Fire hoses join a robot through this bend, one for each of two hoses, 300 a year. It bolts to a level outlet with a 66 mm bore and a flat flange, 116 mm across, with four M8 studs on a 98 mm circle, 45 degrees off the vertical; that flange face is the datum. A 2 mm rubber gasket lies between the flanges, squeezed to 1.7 mm. The hose coupling screws in with a G2 1/2 male thread, 20 mm long, and seals by a 2 mm rubber ring of 84 mm under its 90 mm shoulder. It should point 30 to 40 degrees below level, so that the hose falls to the ground without a kink. Each bend passes 20 L/s at 8 bar. A hose may pull sideways with 2,000 N, up to 84 mm beyond the mouth. After use, air must get in at the top through an M10x1 plug so that the water drains. It lives outdoors.

A curved waterway with a flange at one end and a thick threaded mouth at the other suits a casting. At 300 a year a sand mould with one core pays, and A356 is light and stands water.

The core keeps the full 66 mm bore, so 20 L/s flows at 5.8 m/s. It turns 35 degrees on a 60 mm radius and ends 90 mm from the flange. A short part keeps the lever of the hose's pull small: 2,000 N at about 160 mm is 320 N m, or 12 MPa in the 80 mm neck. The 7 mm wall is thus ample.

The mouth swells to 94 mm to leave metal round the thread, which runs 30 mm deep. A counterbore of 86 mm, 1.7 mm deep, traps the sealing ring and sets its squeeze.

The flange is 14 mm thick. A round boss on top of the bend gives the vent plug enough thread. Only flange, mouth and holes are machined.

CAD program (CadQuery, mm):

```python
"""Inlet elbow. Its own flange face lies at x = 0, a squeezed gasket of 1.7 from the outlet's; +x leads away from the outlet and +y points down."""

import math
import cadquery as cq

CLEAR = {3: 3.4, 4: 4.5, 5: 5.5, 6: 6.6, 8: 9, 10: 11, 12: 13, 16: 18}
G_2_HALF = (75.184, 2.309)
GASKET_GAP = 1.7
GASKET_SEAT = 86
BRANCH_D = 80
BRANCH_BORE = 66
INLET_FLANGE, INLET_FLANGE_T, INLET_PCD = 116, 14, 98
INLET_THREAD = 30
INLET_DROOP, INLET_R, INLET_LEAD, INLET_TAIL = 35, 60, 20, 44


def polar(r, angle):
    return r * math.cos(math.radians(angle)), r * math.sin(math.radians(angle))


bend_x, bend_y = polar(INLET_R, INLET_DROOP - 90)
tail_x, tail_y = polar(INLET_TAIL, INLET_DROOP)
INLET_MOUTH = cq.Plane(
    origin=(INLET_LEAD + bend_x + tail_x, INLET_R + bend_y + tail_y, 0),
    xDir=(0, 0, -1),
    normal=(tail_x, tail_y, 0),
)
INLET_VENT = cq.Plane(
    origin=INLET_MOUTH.toWorldCoords((0, -BRANCH_D / 2 - 9, -INLET_TAIL)),
    xDir=(0, 0, -1),
    normal=INLET_MOUTH.yDir * -1,
)


def pipe_bend(d):
    """Leaves (INLET_LEAD, 0) along +x and turns toward +y."""
    return (
        cq.Workplane("YZ", origin=(INLET_LEAD, 0, 0))
        .circle(d / 2)
        .revolve(INLET_DROOP, (INLET_R, 0, 0), (INLET_R, 1, 0))
    )


def make_inlet_core(d=BRANCH_BORE):
    return (
        cq.Workplane("YZ").circle(d / 2).extrude(INLET_LEAD)
        .union(pipe_bend(d))
        .union(cq.Workplane(INLET_MOUTH).circle(d / 2).extrude(-INLET_TAIL))
    )


def make_inlet_skin():
    lead = cq.Workplane("YZ").circle(BRANCH_D / 2).extrude(INLET_LEAD)
    # Both profiles are (distance along the axis, radius)
    socket = (
        cq.Workplane(cq.Plane(origin=INLET_MOUTH.origin, xDir=INLET_MOUTH.zDir, normal=(0, 0, 1)))
        .polyline([(-INLET_TAIL, 0), (-INLET_TAIL, BRANCH_D / 2), (-34, 94 / 2), (0, 94 / 2), (0, 0)])
        .close()
        .revolve(360, (0, 0, 0), (1, 0, 0))
    )
    flange = (
        cq.Workplane("XY")
        .polyline([
            (0, 0), (0, INLET_FLANGE / 2), (INLET_FLANGE_T, INLET_FLANGE / 2),
            (INLET_FLANGE_T, 82 / 2), (17, 82 / 2), (19, 78 / 2), (19, 0),
        ])
        .close()
        .revolve(360, (0, 0, 0), (1, 0, 0))
    )
    vent_boss = cq.Workplane(INLET_VENT).workplane(offset=-12).sphere(13)
    return lead.union(pipe_bend(BRANCH_D)).union(socket).union(flange).union(vent_boss)


thread = cq.Workplane(INLET_MOUTH).circle(G_2_HALF[0] / 2).extrude(-INLET_THREAD)
gasket_seat = cq.Workplane(INLET_MOUTH).circle(GASKET_SEAT / 2).extrude(-GASKET_GAP)
flange_holes = (
    cq.Workplane("YZ")
    .polarArray(INLET_PCD / 2, 45, 360, 4)
    .circle(CLEAR[8] / 2)
    .extrude(INLET_FLANGE_T)
)
vent_hole = cq.Workplane(INLET_VENT).workplane(offset=2).circle(10 / 2).extrude(-22)

result = (
    make_inlet_skin()
    .cut(make_inlet_core())
    .cut(thread)
    .cut(gasket_seat)
    .cut(flange_holes)
    .cut(vent_hole)
)
```
